Falling chips and dust must be kept off the screw and rails of a linear module while its carriage runs underneath. From the base's front end and underside, the cover spans from -6 mm, 0.6 mm clear of a front cap at -6.6 mm, to a belt case at 651 mm; it rests 71 mm up on front pads at ±19 to 29 mm across, with M3 threads at 2 mm along and ±25 across, and on rear pads at ±27 to 33. The case has M4 clearance holes at ±13, 67 mm up, with screws entering 11 mm from its inside. The carriage's deck is 58 mm high, its wings start at ±57, and the load plate passes at 78 mm; 1,000 a year.

A constant shape 657 mm long is a natural extrusion, here in 6063-T6 with 3 mm over the flat top, sawn to length and anodised.

The top is at 74 mm, 4 mm under the load plate. The sides slope down to skirts at ±55 mm that leave 2 mm to the wings. They end at 61.5 mm, 3.5 mm above the carriage's deck.

Two ribs under the top contain open screw ports at the core size for M4. They need only tapping at the rear end, and the screws from inside the belt case stay out of sight. The ribs reach down to 63.3 mm, still 5.3 mm above the deck.

In front, two countersunk M3 screws hold the cover to its pads and lie flush with the top.

CAD program (CadQuery, mm):

```python
"""Cover."""

import cadquery as cq

PITCH = {3: 0.5, 4: 0.7, 5: 0.8, 6: 1, 8: 1}


def mirrored(half):
    return half + [(-y, *rest) for y, *rest in reversed(half)]


BASE_L = 639
REAR_T = 12
CASE_X = BASE_L + REAR_T
TOP_Z = 74
COVER_FROM, COVER_Y, COVER_T, FLAT_Y, SKIRT_Z, COVER_SCREW, COUNTERSINK = -6, 55, 3, 33, 61.5, (2, 25), 6.8
PORT_Y, PORT_Z, PORT_W = 13, 67, 7.4  # screw ports
COVER_HOLE_D = 3.4
PORT_TAP_D, PORT_TAP_DEPTH = 4, 13


def outline(corners):
    points = [c[:2] for c in corners]
    sketch = cq.Sketch().polygon(points + points[:1])
    for y, z, *radius in corners:
        if radius:
            sketch = sketch.vertices(cq.selectors.NearestToPointSelector((y, z, 0))).fillet(radius[0]).reset()
    return sketch


def cover_section():
    under = TOP_Z - COVER_T
    section = outline(mirrored([(PORT_Y - PORT_W / 2, under, 1), (PORT_Y - PORT_W / 2, PORT_Z - PORT_W / 2, 2.5), (PORT_Y + PORT_W / 2, PORT_Z - PORT_W / 2, 2.5),
                                (PORT_Y + PORT_W / 2, under, 1), (FLAT_Y + 4, under), (COVER_Y - 2, 67.6, 2.5), (COVER_Y - 2, SKIRT_Z, 0.5), (COVER_Y, SKIRT_Z, 0.5),
                                (COVER_Y, 69.2, 4.5), (FLAT_Y + 2.5, TOP_Z - 0.7), (FLAT_Y + 0.5, TOP_Z - 0.7), (FLAT_Y, TOP_Z)]))
    return (
        section
        .push([(-PORT_Y, PORT_Z), (PORT_Y, PORT_Z)])
        .circle((PORT_TAP_D - PITCH[PORT_TAP_D]) / 2, mode="s")
        .reset()
        .push([(-PORT_Y, PORT_Z - PORT_W / 2), (PORT_Y, PORT_Z - PORT_W / 2)])
        .rect(1.8, PORT_W, mode="s")
        .reset()
    )


cover = (
    cq.Workplane("YZ", origin=(COVER_FROM, 0, 0))
    .placeSketch(cover_section())
    .extrude(CASE_X - COVER_FROM)
)

screw_x, screw_y = COVER_SCREW
cover = (
    cover.copyWorkplane(cq.Workplane("XY", origin=(0, 0, TOP_Z)))
    .pushPoints([(screw_x, -screw_y), (screw_x, screw_y)])
    .cskHole(COVER_HOLE_D, COUNTERSINK, 90)
)

port_taps = (
    cq.Workplane("YZ", origin=(CASE_X, 0, 0))
    .pushPoints([(-PORT_Y, PORT_Z), (PORT_Y, PORT_Z)])
    .circle(PORT_TAP_D / 2)
    .extrude(-PORT_TAP_DEPTH)
)

result = cover.cut(port_taps)
```
